This inner half of a toy robot's left shin links knee and ankle; depths run inward from its joint with the outer half, and the ankle axis lies 17 mm behind and 58.7 mm below the knee axis. The thigh's tongue fills 9.8 mm at the knee, with a bore of 7.46 mm growing to 7.7, and a 3 mm rod fixed in the outer half enters 8 mm deep, 11 mm behind the knee, and carries the eye of a link from the hip, 7.4 mm across, which fills the first 2.5 mm of depth and rises behind the knee; the foot fills 14.4 mm at the ankle, with a 7.6 mm bore, a 7 x 1.5 mm O-ring to be squeezed to 1.1 mm on its face, and an arc slot above the bore, from 5.35 to 7.85 mm radius and 37.2 degrees to each side, that must limit the tilt to 15 degrees. The outer half has a 2.4 mm hole 19 behind and 36.7 below the knee, and its 4.6 mm screw bosses stop short of the joint by 3.5 mm at the knee, 3 at the ankle and 2 at a point 10 ahead and 44.9 below the knee; the ankles must hold about 100 mN m between them, and 100,000 are needed yearly.

The half is an ABS moulding, 1.5 mm thick, open at top and bottom. Its screw tubes reach across the joint and cup the outer half's bosses, so the knee tube is also the thigh's journal, with 0.15 mm of play.

At the ankle a tube of 7.0 to 7.4 mm runs through the foot's bore. Its shoulder stands 15.5 mm deep, 1.1 mm off the foot, and as the tube butts on the other half's boss, the screw sets the ring's squeeze and cannot overdo it. A lug from 5.6 to 7.6 mm radius, 22 degrees to each side, leaves 15.2 degrees of tilt in the slot. Two ribs carry the ankle hub's side loads into the calf. A 2.34 mm peg locates the outer half.

The rod's post is bored 3.2 mm, loose, because the rod is already fixed in the other half. A shallow round recess over the ankle's screw well leaves room for a cover disc.

The model, in CadQuery:

```python
"""Shin inner left. The origin lies in the joint with the outer half, 87.7 mm straight below the knee axis; X runs backward and Y up.
The right leg's half is drawn first, with its depths along +Z, and mirrored at the end, so the left one's depths run along -Z."""

import math
import cadquery as cq

WALL = 1.5
RIB = 1.1
DRAFT = 1.0
CORE_DRAFT = 0.7                # bosses, bores and deep flat faces
PLAY = 0.2                      # running clearance a side between mouldings
SEAM = 0.1                      # round a cover in its recess
SLIP = 0.06                     # a peg under its hole, in which it is cemented or only locates
PEG_D, PEG_POST = 2.4, 3
CLEAR_D = 2.6
BOSS_D, WELL_D, TUBE_D, WELL_FLOOR, SPIGOT = 4.6, 5, 7.2, 1.8, 0.8
HIP_Z = 135
THIGH = 49
LINK_PIN = (11, 0)              # the link's eyes lie this far behind hip and knee
ANKLE = (17, 29)                # behind the knee, and above the floor
STRIDE = 15
KNEE_Z = HIP_Z - THIGH * math.cos(math.radians(STRIDE))
LINK_HALF = 2.5
ROD_D = 3
CUFF_ROD = 16
KNEE_HALF = 9.8
SHIN_ROWS = [(28, -16.6, 25, 16.4, 16.4, 3.6), (36, -16, 26, 17.1, 16.9, 3.4), (44, -15.5, 26.5, 17.5, 16.8, 2.9), (53, -16, 26, 17.3, 16.2, 2.6), (63, -17.5, 22.8, 16, 15, 2.7),
             (72, -19.2, 17.3, 14.3, 13.8, 3.1), (79.5, -20.6, 13, 13.4, 13.2, 3.9), (83, -21.8, 12, 13.8, 13.5, 4.3), (88, -20.8, 11, 13.2, 13, 4.5)]
SHIN_FOOT, SHIN_TOP, SHIN_SCREW, SHIN_PEG = 31.5, 86, (-10, 42.8), (19, 51)
HUB_R, KNEE_FACE, ANKLE_FACE, KNEE_RING, ANKLE_RING, RING_SUNK = 10.5, 15.3, 21, (16.4, 10.6), (18.4, 12.4), 0.9
CALF_CUFF = [(8.4, 92, 0), (8.4, 75, 0), (14.6, 75, 0.5), (17.8, 83, 14), (17.6, 92, 0.8)]
HUMP_HALF = 14.4
ANKLE_D, ANKLE_MEET = 7.4, 3    # the ankle's axle, and where its screw joins the shin's halves
ANKLE_RECESS, ANKLE_CAP = 13.2, (11, 1)
ANKLE_LUG = (5.6, 7.6, 22)      # the stop lug's two radii and half angle
ANKLE_RING_ROOM = 11.4          # the ribs stand back from the squeezed friction ring
ANKLE_GAP = 1.1                 # the ankle's rings carry the body, and are squeezed by a quarter


def sin(degrees):
    return math.sin(math.radians(degrees))


def cos(degrees):
    return math.cos(math.radians(degrees))


def tan(degrees):
    return math.tan(math.radians(degrees))


def polar(r, degrees, about=(0, 0)):
    return about[0] + r * cos(degrees), about[1] + r * sin(degrees)


def even(rows, step):
    """Rows at even steps, on curves that pass through the given ones and never overshoot them."""
    steps = [math.hypot(b[0] - a[0], max(abs(v - u) for u, v in zip(a[1:], b[1:]))) for a, b in zip(rows, rows[1:])]
    rates = [[(v - u) / h for u, v in zip(a, b)] for a, b, h in zip(rows, rows[1:], steps)]
    slopes = [rates[0], *([2 * p * q / (p + q) if p * q > 0 else 0 for p, q in zip(a, b)] for a, b in zip(rates, rates[1:])), rates[-1]]
    out, count = [], max(round(sum(steps) / step), 5)
    for i in range(count):
        s, k = i * sum(steps) / (count - 1), 0
        while k < len(steps) - 1 and s > steps[k]:
            s, k = s - steps[k], k + 1
        t, h = s / steps[k], steps[k]
        out.append([(1 + 2 * t) * (1 - t) ** 2 * a + t * (1 - t) ** 2 * h * p + t * t * (3 - 2 * t) * b + t * t * (t - 1) * h * q for a, b, p, q in zip(rows[k], rows[k + 1], slopes[k], slopes[k + 1])])
    return out


def inset_rows(rows, by, ways):
    """Rows moved in square to the skin. ways: for each size after the station, the way that is outward."""
    out = []
    for k, row in enumerate(rows):
        a, b = rows[max(k - 1, 0)], rows[min(k + 1, len(rows) - 1)]
        slopes = [way * (b[i] - a[i]) / (b[0] - a[0]) for i, way in enumerate(ways, 1)]
        mean = sum(slopes) / len(slopes)
        shift = by * mean / math.hypot(1, mean)
        out.append((row[0] + shift, *(v + way * (s * shift - by * math.hypot(1, s)) for v, way, s in zip(row[1:], ways, slopes)), *row[len(ways) + 1:]))
    return out


def bow(y, fine, count=12):
    """The closed section at y whose curved side follows the dense points (x, z), from the parting back to it."""
    fine = [cq.Vector(x, y, z) for x, z in fine]
    run = [0]
    for a, b in zip(fine, fine[1:]):
        run.append(run[-1] + (b - a).Length)
    points = [fine[0]]
    for k in range(1, count):
        s = run[-1] * k / count
        i = sum(r <= s for r in run) - 1
        points.append(fine[i] + (fine[i + 1] - fine[i]) * ((s - run[i]) / (run[i + 1] - run[i])))
    points.append(fine[-1])
    ways = [cq.Vector(-tan(3 * DRAFT), 0, way).normalized() * (run[-1] / count) for way in (1, -1)]
    curve = cq.Edge.makeSpline(points, tangents=ways, parameters=list(range(count + 1)), scale=False)
    return cq.Wire.assembleEdges([curve, cq.Edge.makeLine(fine[-1], fine[0])])


def arch(y, x0, x1, high, n):
    """A section that rises from the parting with draft; n = 2 is an ellipse, 4 nearly square."""
    fine = []
    for k in range(181):
        rise = sin(k) ** (2 / n) if 0 < k < 180 else 0
        half = (x1 - x0) / 2 - tan(2 * DRAFT) * high * rise
        fine.append(((x0 + x1) / 2 + half * math.copysign(abs(cos(k)) ** (2 / n), cos(k)), high * rise))
    return bow(y, fine)


def skin(rows, inset=0, step=4):
    """Half of a sculpted body, lofted along Y and standing on the parting, with the second height of each row."""
    rows = inset_rows([(*r[:3], r[4], r[5]) for r in rows], inset, (-1, 1, 1))
    return cq.Workplane(obj=cq.Solid.makeLoft([arch(*row) for row in even(rows, step)]))


def outline(points, plane="XY", origin=(0, 0, 0)):
    """A closed outline through corners (x, y) or (x, y, radius)."""
    marks = []
    for k, p in enumerate(points):
        before, here, after = (cq.Vector(*q[:2]) for q in (points[k - 1], p, points[(k + 1) % len(points)]))
        r, a, b = p[2] if len(p) > 2 else 0, (before - here).normalized(), (after - here).normalized()
        half = a.getAngle(b) / 2
        marks.append((here + a * (r / math.tan(half)), here + (a + b).normalized() * (r / math.sin(half) - r), here + b * (r / math.tan(half))) if r else (here,))
    line = cq.Workplane(plane, origin=origin).moveTo(marks[0][0].x, marks[0][0].y)
    for k, mark in enumerate(marks):
        if k:
            line = line.lineTo(mark[0].x, mark[0].y)
        if len(mark) > 1:
            line = line.threePointArc((mark[1].x, mark[1].y), (mark[2].x, mark[2].y))
    return line.close()


def grown(points, by):
    """The points of an outline, moved outward by a distance."""
    turn = math.copysign(1, sum(a[0] * b[1] - a[1] * b[0] for a, b in zip(points, points[1:] + points[:1])))
    out = []
    for k, p in enumerate(points):
        before, here, after = (cq.Vector(*q[:2]) for q in (points[k - 1], p, points[(k + 1) % len(points)]))
        a, b = (here - before).normalized(), (after - here).normalized()
        n, m = cq.Vector(a.y, -a.x) * turn, cq.Vector(b.y, -b.x) * turn
        q = here + (n + m) * (by / (1 + n.dot(m)))
        convex = math.copysign(1, a.cross(b).z * turn)
        out.append((q.x, q.y, max(p[2] + by * convex, 0.15)) if len(p) > 2 and p[2] else (q.x, q.y))
    return out


def rect(x0, x1, y0, y1):
    return [(x0, y0), (x1, y0), (x1, y1), (x0, y1)]


def sector(at, inner, outer, half):
    """A part of a ring, half degrees to each side of +Y."""
    arc = lambda r: [polar(r, 90 - half, at), (*polar(r / cos(half), 90, at), 0.9 * r), polar(r, 90 + half, at)]
    return arc(inner) + arc(outer)[::-1]


def moved(points, x=0, y=0, angle=0):
    """Points turned about the origin, then shifted."""
    return [(x + p[0] * cos(angle) - p[1] * sin(angle), y + p[0] * sin(angle) + p[1] * cos(angle), *p[2:]) for p in points]


def mesa(points, z0, z1, draft=DRAFT):
    """An outline raised from z0 to z1, narrowing by its draft; with a negative draft it widens."""
    levels = [(z0, 0), (z1, abs(z1 - z0) * tan(draft))]
    return cq.Workplane(obj=cq.Solid.makeLoft([outline(grown(points, -by), origin=(0, 0, z)).val() for z, by in levels], True))


def rib(points, z0, z1):
    """A rib with its edge at z0 that thickens toward its root at z1."""
    return mesa(points, z0, z1, -CORE_DRAFT)


def upright(points, y0, y1):
    """A prism along Y from its profile (x, z)."""
    return outline(points, "XZ", (0, y0, 0)).extrude(y0 - y1)


def turned(profile, at=(0, 0)):
    """A body of revolution about Z at a place, from its profile (radius, z)."""
    return outline(profile, "XZ", (*at, 0)).revolve(360, (0, 0, 0), (0, 1, 0))


def mouth(at, d, z, way, size):
    """The lead-in of a hole that begins at z and runs the given way."""
    return turned([(0, z - way * 0.1), (d / 2 + size + 0.1, z - way * 0.1), (d / 2 - 0.1, z + way * (size + 0.1)), (0, z + way * (size + 0.1))], at)


def post(at, d, z0, z1, draft=CORE_DRAFT):
    """A round post, d across at z0, that narrows toward z1; with a negative draft it widens."""
    return turned([(0, z0), (d / 2, z0), (d / 2 - abs(z1 - z0) * tan(draft), z1), (0, z1)], at)


def peg(at, d, z0, z1):
    """A peg from its root at z0, with a lead-in at z1; a short one in a close hole has no draft."""
    lead = math.copysign(0.3, z1 - z0)
    return turned([(0, z0), (d / 2, z0), (d / 2, z1 - lead), (d / 2 - 0.3, z1), (0, z1)], at)


def tube(at, meet, root=32, draft=CORE_DRAFT):
    return post(at, TUBE_D, meet - SPIGOT, root, -draft)


def well(at, meet, mouth=32):
    floor, cup = meet + WELL_FLOOR, BOSS_D / 2 + 0.1
    return turned([(0, meet - SPIGOT), (cup + 0.1, meet - SPIGOT), (cup, meet), (CLEAR_D / 2, meet), (CLEAR_D / 2, floor), (WELL_D / 2, floor), (WELL_D / 2 + (mouth - floor) * tan(CORE_DRAFT), mouth), (0, mouth)], at)


KNEE_MEET = 3.5
KNEE_AT = (0, KNEE_Z)
CUFF_PIN = (LINK_PIN[0], KNEE_Z + LINK_PIN[1])
CUFF_HALF = 10.9


def hub(at, face, ring, inset):
    r = HUB_R + 0.2 - inset
    return turned([(0, 0), (r, 0), (r - 0.5, face - 1.6 - inset, 1), (ring / 2 + 0.5 - inset * 0.6, face - inset * 1.4), (0, face - inset * 1.4)], at)


def skirt_corner(inset=0):
    """The calf's side plates end above the instep, where the shin narrows to tilt in the foot."""
    narrow = upright([(-17.5 + inset, 0), (-16.2 + inset, 5 - inset * 0.4, 6), (-9.5 + inset * 0.6, 11.6 - inset * 0.8, 9), (12, 14.9 - inset), (12, 0)], 15, 60)
    return mesa(grown([(-25, 43.4), (8.6, 33.2), (8.6, 20), (-25, 20)], inset), 0, 20, -CORE_DRAFT).cut(narrow)


def shin_body(inset=0):
    """It is open at both ends, whose rims lean so that the mould's halves can shut on each other there."""
    ends = rect(-40, 40, SHIN_FOOT, SHIN_TOP)
    calf = skin(SHIN_ROWS, inset).intersect(mesa(ends, 0, 19, 3)).cut(skirt_corner(inset))
    cuff = mesa(grown(CALF_CUFF, -inset), 0, CUFF_HALF - inset)
    return calf.union(cuff).union(hub(KNEE_AT, KNEE_FACE, KNEE_RING[0], inset)).union(hub(ANKLE, ANKLE_FACE, ANKLE_RING[0], inset))


def shin_notches():
    """Room for the thigh's tongue, for the link, for the foot's hump, and for the ankle's friction ring."""
    return [post(KNEE_AT, 2 * HUB_R + 1.1, 0, KNEE_HALF + PLAY, 3).cut(mesa(rect(8.5, 20, 70, 91.6), 0, 12, -1.5)),
            outline(rect(6, 15.4, 82, 95)).extrude(LINK_HALF + 0.4),
            post(ANKLE, 2 * HUB_R + 1.5, 0, HUMP_HALF + 0.3, 3),
            mesa(rect(5, 11, 78, SHIN_TOP - 0.1), 0, CUFF_HALF - WALL, 1.5),
            post(ANKLE, ANKLE_RING_ROOM, HUMP_HALF, HUMP_HALF + ANKLE_GAP + 0.1)]


def ring_groove(at, face, ring):
    outer, inner = ring[0] / 2 + SEAM, ring[1] / 2
    return turned([(inner, face - RING_SUNK), (outer, face - RING_SUNK), (outer, face + 1), (inner, face + 1)], at)


def ankle_journal():
    """Half of the axle that runs through the foot: the outer half's boss butts in the inner half's tube, and their screw draws both shoulders onto the friction rings. With the lug that limits the ankle"""
    shoulder, r, land, (inner, outer, spread) = HUMP_HALF + ANKLE_GAP, ANKLE_D / 2, HUMP_HALF - WALL - 0.5, ANKLE_LUG
    tip = -ANKLE_MEET - SPIGOT
    shank = [(0, tip), (r - (land - tip) * tan(CORE_DRAFT), tip)]
    return [turned([*shank, (r - 0.01, land), (r + 0.02, shoulder), (5.2, shoulder), (5.25, 19.5), (0, 19.5)], ANKLE),
            mesa(sector(ANKLE, inner, outer, spread), HUMP_HALF - WALL, 19.5, -DRAFT),
            mesa(sector(ANKLE, 4.5, inner + 0.5, spread - 2), shoulder + 0.1, 19.5, -DRAFT)]


def ankle_ribs():
    """They carry the hub's side loads up into the calf"""
    return [rib(moved(rect(4.6, reach, -RIB / 2, RIB / 2), *ANKLE, angle), edge, 20) for angle, reach, edge in ((85, 21, 3), (122, 30, 8))]


def shin_shell():
    core = shin_body(WALL)
    for inside in [tube(SHIN_SCREW, -2, 19), post(SHIN_PEG, PEG_POST, 0, 19, -CORE_DRAFT), *ankle_ribs(),
                   mesa(rect(7.9, 12, KNEE_Z - 4.5, KNEE_Z + 4.5), KNEE_HALF + PLAY, 15, -2)]:
        core = core.cut(inside)
    shell = shin_body().cut(core)
    for notch in shin_notches():
        shell = shell.cut(notch)
    # the screw's tube reaches past the parting into the other half
    for feature in [tube(SHIN_SCREW, -2, 0), *ankle_journal(), post(KNEE_AT, 10, KNEE_HALF + 0.15, KNEE_FACE - WALL, -CORE_DRAFT)]:
        shell = shell.union(feature)
    return shell


def cuff_post():
    return post(CUFF_PIN, 5.6, LINK_HALF + PLAY, 10.2, -CORE_DRAFT).cut(mouth(CUFF_PIN, ROD_D, LINK_HALF + PLAY, 1, 0.3))


def make_shin_inner_right():
    return (
        shin_shell()
        .union(tube(KNEE_AT, -KNEE_MEET, 12))
        .union(cuff_post())
        .union(peg(SHIN_PEG, PEG_D - SLIP, 0, -3))
        .cut(well(KNEE_AT, -KNEE_MEET))
        .cut(well(SHIN_SCREW, -2))
        .cut(post(CUFF_PIN, ROD_D + 0.2, LINK_HALF, CUFF_ROD / 2 + 0.6))
        .cut(ring_groove(KNEE_AT, KNEE_FACE, (11.4, 7.6)))
        .cut(well(ANKLE, -ANKLE_MEET))
        .cut(post(ANKLE, ANKLE_RECESS, ANKLE_FACE - ANKLE_CAP[1], ANKLE_FACE + 1, -DRAFT))
    )


part = make_shin_inner_right()

result = part.mirror("XY")
```
